Each motor of a small foam seaplane stands above the wing on a pylon. Take the propeller's centre as datum, y aft along the shaft, z up.
- Motor holder: a cup 10.4 mm across at its front end, y −26.3, and 10.7 at its mouth, y −15.4. Its front end has a 7.2 mm hole for the leads and a 0.3 mm chamfer. It goes in from behind.
- Thrust: 0.3 N forward. The motor weighs 5.7 g.
- Two 0.8 mm leads leave the front of the cup and must reach a slit in the wing that runs aft from y −23. They carry a plug already, so they cannot be threaded.
- Wing socket: 15.2 × 77.2 mm, y −90 to −13. Its floor lies 26 mm below the shaft at the front and 32 at the back.
- The propeller, 55 mm across, works in the air that leaves the pylon.
- Spray from below must not reach the motor.
- Quantity: 100,000 a year, one shape for both sides.

A swept fin of expanded polypropylene, steam-moulded and parted on its middle plane, serves both sides because it is symmetrical. It is 15 mm thick at the foot and nearly 17 at the shaft, with a round nose. The back is blunt, because the holder's mouth opens there.

The head follows the holder and leaves nearly 3 mm of foam round most of it. Thrust goes from the cup's end face into the floor of the bore: 0.3 N over about 32 mm² is under 0.01 MPa, so glue alone need not carry it.

Ahead of the cup a chamber, 6 mm across, lets the leads turn down into a slot 2.4 mm wide. The slot is open aft over its whole height, so leads with plugs are laid in from behind. A pocket about 7 mm wide, cored from below, saves foam in the thick front and does not meet the bore. The foot's lower edge is chamfered to find its socket.

The slot stands over the wing's slit. Left open, the two give spray a way 2.4 mm wide up to the front of the cup, and the last 8 mm of the slit, behind the foot, lie bare under the motor. So once the leads are laid, the slit is filled round them with EPP sealant, through the wing's whole thickness and flush with its underside, over its whole 18 mm to the trailing edge. This closes the wing under the motor. The wing is nearly 4 mm thick there, so the filling weighs about 0.2 g a side. To change a motor, its leads must be cut out of the sealant.

The model, in FreeCAD:

```python
"""Pylon."""

import math
import FreeCAD as App
import Part
from FreeCAD import Vector

GLUE = 0.1  # bond line; half of it is left round the motor holder
LEAD_IN = 1
INCIDENCE = 2
SEAM_Y = 128
WING_Z = 35.5
GROOVE_W = 2.4
POCKET_DRAFT = 1.5
HUB_X, HUB_Y, HUB_Z, THRUST_TILT = 45, 208, 67.5, 2
PYLON_ROWS = [
    (-19, -90, -13, 7.5), (-16, -84, -13.3, 7.5), (-6.5, -65, -14.5, 8), (-1.5, -53, -15.3, 8.3),
    (2, -43.5, -15.5, 8.1), (4.6, -37, -15.8, 6.9), (7, -31.5, -16.6, 4.4), (8.3, -27, -18.5, 0.8)]
PYLON_FOOT = (-38, *PYLON_ROWS[0][1:])
SOCKET_Z = 2.2  # floor of the pylon's socket above the wing's chord
PYLON_POCKET, PYLON_POCKET_W = [(-76, -20), (-36, -3)], 7  # cored from below: y and z of the roof
CHAMBER_D, CHAMBER_Y, SLOT_FOOT_Y = 6, -32.5, -22  # the motor leads turn down here, into a slot that is open aft; sealant closes the wing's slit below it
MOTOR_L = 20
MOTOR_Y = -5.4
HOLDER_FLOOR = 0.9
HOLDER_D = 10.4
HOLDER_MOUTH_D = 10.7
HOLDER_L = HOLDER_FLOOR + MOTOR_L / 2  # half of the can stands bare in the propeller's draught
HOLDER_Y = MOTOR_Y - MOTOR_L - HOLDER_FLOOR
CHORD = (App.Placement(Vector(0, SEAM_Y, WING_Z), App.Rotation(Vector(1, 0, 0), -INCIDENCE))
         * App.Placement(Vector(0, -SEAM_Y, 0), App.Rotation()))


def nacelle(side):
    return App.Placement(Vector(side * HUB_X, HUB_Y, HUB_Z), App.Rotation(Vector(1, 0, 0), THRUST_TILT))


def faired(rows, count):
    """So many rows on smooth curves that pass through the given ones and never overshoot them."""
    steps = [math.hypot(b[0] - a[0], max(abs(v - u) for u, v in zip(a[1:], b[1:]))) ** 0.6 for a, b in zip(rows, rows[1:])]
    rates = [[(v - u) / h for u, v in zip(a, b)] for a, b, h in zip(rows, rows[1:], steps)]
    inner = [[2 * p * q / (p + q) if p * q > 0 else 0 for p, q in zip(a, b)] for a, b in zip(rates, rates[1:])]
    slopes, out = [rates[0], *inner, rates[-1]], []
    for i in range(count):
        s, k = i * sum(steps) / (count - 1), 0
        while k < len(steps) - 1 and s > steps[k]:
            s, k = s - steps[k], k + 1
        t, h = s / steps[k], steps[k]
        out.append([(1 + 2 * t) * (1 - t) ** 2 * a + t * (1 - t) ** 2 * h * p + t * t * (3 - 2 * t) * b + t * t * (t - 1) * h * q
                    for a, b, p, q in zip(rows[k], rows[k + 1], slopes[k], slopes[k + 1])])
    return out


def outline(z, *curves):
    """A wire at height z: two points are a line, more are a Bezier curve."""
    edges = []
    for curve in curves:
        points = [Vector(x, y, z) for x, y in curve]
        if len(points) == 2:
            edges.append(Part.LineSegment(*points).toShape())
        else:
            bezier = Part.BezierCurve()
            bezier.setPoles(points)
            edges.append(bezier.toShape())
    return Part.Wire(edges)


def symmetric(z, *half):
    return outline(z, *half, *([(-u, v) for u, v in reversed(curve)] for curve in reversed(half)))


def pylon_section(z, nose, back, half):
    """Round nose, flat flanks and a blunt back."""
    shoulder, heel = nose + 2.4 * half, back - 0.7 * half
    return symmetric(z, [(0, nose), (0.7 * half, nose), (half, nose + half), (half, shoulder)],
                     [(half, shoulder), (half, heel)], [(half, heel), (half, back), (0.8 * half, back), (0, back)])


def space_above(plane):
    """A block that stands on the placement's XY plane, larger than the part."""
    block = Part.makeBox(500, 500, 500, Vector(-250, -250, 0))
    block.Placement = plane
    return block


def motor_bore():
    """The holder's seat with its lead-in, the chamber ahead of it, and the slot into which the leads are laid from behind."""
    slope, back = (HOLDER_MOUTH_D - HOLDER_D) / 2 / HOLDER_L, PYLON_ROWS[3][2]
    floor = HOLDER_D / 2 + GLUE / 2
    mouth = floor + slope * (back - HOLDER_Y)
    aft = Vector(0, 1, 0)
    chamber = Part.makeCone(CHAMBER_D / 2 - 0.2, CHAMBER_D / 2, HOLDER_Y - CHAMBER_Y, Vector(0, CHAMBER_Y, 0), aft)
    seat = Part.makeCone(floor, mouth, back - 1 - HOLDER_Y, Vector(0, HOLDER_Y, 0), aft)
    lead_in = Part.makeCone(mouth, mouth + 1, 4, Vector(0, back - 1, 0), aft)
    profile = [(CHAMBER_Y + 0.5, 0), (CHAMBER_Y + 0.5, -CHAMBER_D), (SLOT_FOOT_Y, PYLON_FOOT[0]),
               (back + 3, PYLON_FOOT[0]), (back + 3, 0), (CHAMBER_Y + 0.5, 0)]
    slot = Part.Face(Part.makePolygon([Vector(-GROOVE_W / 2, y, z) for y, z in profile])).extrude(Vector(GROOVE_W, 0, 0))
    return chamber.multiFuse([seat, lead_in, slot]).removeSplitter()


def pylon_pocket():
    (front, low), (back, roof) = PYLON_POCKET
    radius, height = 3, roof - PYLON_FOOT[0]
    x, y1, y2 = (PYLON_POCKET_W + 1) / 2 - radius, front + radius, back - radius
    core = Part.makePolygon([Vector(u, v, PYLON_FOOT[0]) for u, v in [(-x, y1), (x, y1), (x, y2), (-x, y2), (-x, y1)]])
    bottom = core.makeOffset2D(radius).Wires[0]
    top = core.makeOffset2D(radius - height * math.tan(math.radians(POCKET_DRAFT))).Wires[0]
    pocket = Part.makeLoft([bottom, top.translated(Vector(0, 0, height))], True, True)
    slant = App.Placement(Vector(0, front, low), App.Rotation(Vector(0, 0, 1), Vector(0, low - roof, back - front)))
    return pocket.cut(space_above(slant))


floor = nacelle(0).inverse() * CHORD * App.Placement(Vector(0, 0, SOCKET_Z), App.Rotation())
foot = Part.Face(pylon_section(*PYLON_ROWS[0])).extrude(Vector(0, 0, PYLON_FOOT[0] - PYLON_ROWS[0][0]))
foot = foot.common(space_above(floor)).Solids[0]
underside = min(foot.Faces, key=lambda f: f.CenterOfMass.z)
foot = foot.makeChamfer(0.6 * LEAD_IN, underside.Edges)

pylon = Part.makeLoft([pylon_section(*row) for row in faired(PYLON_ROWS, 14)], True, False, False, 8)
pylon = pylon.fuse(foot).removeSplitter()
pylon = pylon.cut([motor_bore(), pylon_pocket()]).removeSplitter()

result = pylon
Part.show(result)
```
